In the drone's nose we want all the electronics on one tray that lifts out as a unit. Room is 140 wide by 285 long. The hatch over it narrows toward the nose, so the tray comes out 10 up, 70 aft, then up. From the tray's centre, seen from above with the nose toward you, x right and y aft:

- rubber dampers with M3 threads: (±52, ±122)
- supply board, 62 x 204, centred at (28, -5), on M3 posts at x = 1.5 and 54.5, y = -102.5, 40 and 92.5
- autopilot, M3 threads in its base: (-13, 107) and (-43, 39)
- standby battery, 42 wide, centred at (-33, -41), held by a 20 mm strap round it and the tray
- airspeed sensor, 24 x 18, taped down at (0, -119)

Together they weigh about 0.6 kg, and gusts reach 3 g. It's dry in there but can be damp, -15 to 45 °C. Sixty a year. Keep it light and easy to change when we swap a unit.

Nearly everything here is a hole pattern in a flat sheet, so the tray is laser-cut from 3 mm birch plywood and varnished. It is light, does not conduct, and a new pattern costs only a new cutting file.

The outline is 124 x 266 mm with 10 mm corners. That encloses all the mounts and leaves room to lift the tray past the pod's walls once it is raised 10 mm and slid 70 mm aft. Straight up, its front corners would catch the hatch's rails. The dampers, board posts and autopilot all use 3.4 mm holes for M3 screws.

Two slots of 24 x 3 mm, 44 mm apart, lead the strap down close beside the battery.

Under the supply board, where nothing is fastened, a slot of 154 x 34 mm saves weight. The narrowest section, near y = 40, passes through it, two post holes and an autopilot hole, with 80 mm of wood left. Taking the whole 18 N at mid-span between dampers 244 mm apart gives 1,100 N·mm over 120 mm³, or about 9 MPa. Plywood carries that with a good margin.

CAD program (build123d, mm):

```python
"""Avionics tray."""

from functools import cache
from build123d import *

DECK = 3
DECK_SIZE = (124, 266)
DECK_Y = -545
DECK_MOUNTS = [(x, DECK_Y + y) for y in (-122, 122) for x in (52, -52)]
BOARD = (62, 204, 1.6)
BOARD_AT = (28, -550)
BOARD_HOLES = [(x, y) for y in (-97.5, 45, 97.5) for x in (26.5, -26.5)]
AUTOPILOT_AT = (-28, -472)
AUTOPILOT_HOLES = ((15, 34), (-15, -34))
SYSTEM_PACK = (42, 135, 42)
SYSTEM_PACK_AT = (-33, -586)
SUB = Mode.SUBTRACT


def shifted(points, at):
    return [(at[0] + x, at[1] + y) for x, y in points]


@cache
def make_avionics_tray():
    """Stands on four dampers; its centre lies at (0, -545), its underside on z = 0"""
    with BuildPart() as part:
        with BuildSketch():
            with Locations((0, DECK_Y)):
                RectangleRounded(*DECK_SIZE, 10)
            with Locations(*DECK_MOUNTS, *shifted(BOARD_HOLES, BOARD_AT), *shifted(AUTOPILOT_HOLES, AUTOPILOT_AT)):
                Circle(3.4 / 2, mode=SUB)
            with Locations(*shifted([(s * (SYSTEM_PACK[0] / 2 + 1), 0) for s in (1, -1)], SYSTEM_PACK_AT)):
                RectangleRounded(3, 24, 1, mode=SUB)
            with Locations(BOARD_AT):
                SlotOverall(BOARD[1] - 50, 34, rotation=90, mode=SUB)
        extrude(amount=DECK)
    return part.part


result = make_avionics_tray()
```
